A small centrifuge needs a floor that closes its housing and carries the circuit board. Datum: spindle axis and bench, y rearward, z up, mm.

- Fits inside a 2 mm skirt of outside radius 75, with a tail cornered at (±58, 44) and (±35, 80).
- Five rubber feet with 6 mm stems, at (0, -60), (±60, 0), (±28, 69), hold it 3 above the bench.
- Housing bosses for 2.9 screws end at z 49, radius 52, at 90°, 210° and 330°.
- Board: underside z 21.2, screws at (±27, -45), front edge y -50, cut back to y -35.5 between x ±15.5; plugs at (±25, -27).
- A latch rod at x 0, z 18, inside a 6 mm spring that runs from y -60 to -45, has its tip at y -39 and must stop after 3, under 20 N.
- A 4 mm plunger slides at (-11, -49.5); its 6 mm spring stands at z 15.5.
- Liquid dripping at y -70 must miss the board and drain.
- The 27.7 mm motor on the axis needs air.
- 30,000 a year.

The rod's stop is the hardest-worked feature. It is hit 13 mm above the floor; as a bare 8 x 1.8 mm post it would see 20 × 13 / 4.3 = 60 MPa, beyond ABS. A buttress 6 mm long behind it, with a low rib under both, brings that to about 8 MPa.

The whole piece is an ABS injection moulding with a straight pull and no slides. The three screw towers reach up to z 49. They are hollow from below, so their walls stay about 1.5 mm thick, and standard 9.5 mm screws sit high inside them.

A dam 64 mm wide stands at y -55 up to z 28, between the drips and the board. It is parted in the middle to let the latch's spring through. In front of it, vents along the edge let the liquid out. Twelve more slots under the motor admit air. A short tube guides the plunger, and its top seats the spring.

CAD program (CadQuery, mm):

```python
"""Base."""

from math import cos, radians, sin, tan
import cadquery as cq

SIDES = (-1, 1)
WALL, DRAFT = 2, 1.5
SKIRT_R, SKIRT_Z = 75, 6
TAIL_Y, TAIL_X, FLANK = 80, 35, (58, 44)  # rear wall
PILOT, BOSS_D, CLEAR_D = 2.3, 6, 3.3  # for 2.9 thread-forming screws
THIRDS = (90, 210, 330)
TOWER_R, TOWER_Z = 52, 49  # case screws
BUTTON_Z = 18
STROKE, PLAY = 3, 0.2
LATCH_Y = -60
ROD_D, ROD_L = 3.4, 21  # guide rod
SPRING_D = 6
SPRING_L = 15
PLUNGER_AT = (-11, -49.5)
PLUNGER_D = 4
ARM_Z = 30.5
FLOOR_Z, FLOOR_R, TRAY_Z, TRAY_GAP = 3, 66, 10, 0.4
FOOT_R = 60
FOOT_STEM = 6
TAIL_FOOT = (28, 69)
FEET = [(0, -FOOT_R), *[(s * x, y) for x, y in ((FOOT_R, 0), TAIL_FOOT) for s in SIDES]]
VENT_R, VENT_W, VENT_L, VENT_STEP, VENTS = 68, 2.5, 5, 7.5, 37
DAM_Y, DAM_W, DAM_Z = -55, 64, 28  # what drips through the lid's slots stays before it and leaves by the vents
MOTOR_D = 27.7
BOARD_Z = 21.2
BOARD_SCREW = (27, -45)
PLUG_X = 25
PLUG_Y = -27


def polar(r, angle, z=0):
    return (r * cos(radians(angle)), r * sin(radians(angle)), z)


def turned(*outline):
    """A body of revolution about z from (r, z) corners."""
    return cq.Workplane("XZ").polyline(outline).close().revolve(360, (0, 0, 0), (0, 1, 0))


def drafted(at, width, height, depth, taper=0.6):
    """A block that stands on a point and narrows away from it."""
    return cq.Workplane("XY", origin=at).rect(width, height).extrude(depth, taper=taper)


def tail(inset, z):
    """Plan of the tail that carries the hinge."""
    corners = [FLANK, (TAIL_X, TAIL_Y), (-TAIL_X, TAIL_Y), (-FLANK[0], FLANK[1])]
    plan = cq.Wire.makePolygon([cq.Vector(x, y, z) for x, y in corners], close=True)
    plan = plan.fillet2D(6, [v for v in plan.Vertices() if v.Y > TAIL_Y - 1])
    return plan.offset2D(-inset)[0]


def tray(inset):
    """The base's form, inset from its skin."""
    edge, floor = SKIRT_R - WALL - TRAY_GAP - inset, FLOOR_Z + inset
    form = turned((0, floor), (FLOOR_R - 0.25 * inset, floor), (edge - 0.1, SKIRT_Z + 0.5 + 0.6 * inset), (edge, TRAY_Z), (0, TRAY_Z))
    tail_inset = WALL + TRAY_GAP + inset
    narrowing = (TRAY_Z - floor) * tan(radians(DRAFT))
    block = cq.Solid.makeLoft([tail(tail_inset + narrowing, floor), tail(tail_inset, TRAY_Z)])
    return form.union(cq.Workplane(obj=block))


def base_wells():
    """Hollows of the screw towers and the board's bosses, open below."""
    tower = turned((0, FLOOR_Z), (3.7, FLOOR_Z), (3.2, TOWER_Z - WALL), (0, TOWER_Z - WALL))
    boss = turned((0, FLOOR_Z), (1.7, FLOOR_Z), (1.6, BOARD_Z - 10.5), (0, BOARD_Z - 10.5))
    return [tower.translate(polar(TOWER_R, a)) for a in THIRDS] + [boss.translate((s * BOARD_SCREW[0], BOARD_SCREW[1], 0)) for s in SIDES]


floor, rod_end = FLOOR_Z + WALL, LATCH_Y + ROD_L + STROKE
base = tray(0).cut(tray(WALL))

tower = turned((CLEAR_D / 2, floor), (5.2, floor), (4.7, TOWER_Z), (CLEAR_D / 2, TOWER_Z))
for a in THIRDS:
    base = base.union(tower.translate(polar(TOWER_R, a)))
boss = turned((0, floor), (BOSS_D / 2 + 0.2, floor), (BOSS_D / 2, BOARD_Z), (PILOT / 2, BOARD_Z), (PILOT / 2, BOARD_Z - 9), (0, BOARD_Z - 9))
for s in SIDES:
    base = base.union(boss.translate((s * BOARD_SCREW[0], BOARD_SCREW[1], 0)))
for well in base_wells():
    base = base.cut(well)

# the latch rod's stop, with a saddle before it, a buttress behind it and a low rib under both
base = base.union(drafted((0, rod_end + 0.77, floor), 8, 1.8, BUTTON_Z + 2 - floor))
for y, length, top in [(-3, 7, BUTTON_Z - ROD_D / 2 - PLAY), (4, 6, BUTTON_Z + 1.5), (-4.5, 29, TRAY_Z)]:
    base = base.union(drafted((0, rod_end + y, floor), 1.8, length, top - floor))

# the dam, parted for the latch spring; the plunger's guide and spring seat; a rest under each plug of the board
dam = drafted((0, DAM_Y, floor), DAM_W, 1.6, DAM_Z - floor, 0.5)
base = base.union(dam.cut(drafted((0, DAM_Y, BUTTON_Z - 4), SPRING_D + 1.5, 4, DAM_Z, -1)))
seat, bore = ARM_Z - SPRING_L, PLUNGER_D / 2
guide = turned((bore - 0.1, floor), (bore + 1.5, floor), (bore + 1.4, seat), (bore + 0.35, seat), (bore, seat - 0.5))
base = base.union(guide.translate((*PLUNGER_AT, 0)))
for s in SIDES:
    base = base.union(drafted((s * PLUG_X, PLUG_Y + 5, floor), 8, 1.6, BOARD_Z - floor))

openings = (
    cq.Workplane("XY")
    .polarArray(VENT_R, 270 - VENTS // 2 * VENT_STEP, VENT_STEP, VENTS, fill=False)
    .slot2D(VENT_L, VENT_W)
    .polarArray(MOTOR_D / 2 + 1, 0, 360, 12)
    .slot2D(2 * VENT_L, VENT_W)
    .pushPoints(FEET)
    .circle(FOOT_STEM / 2)
    .extrude(TRAY_Z - 1)
)
result = base.cut(openings)
```
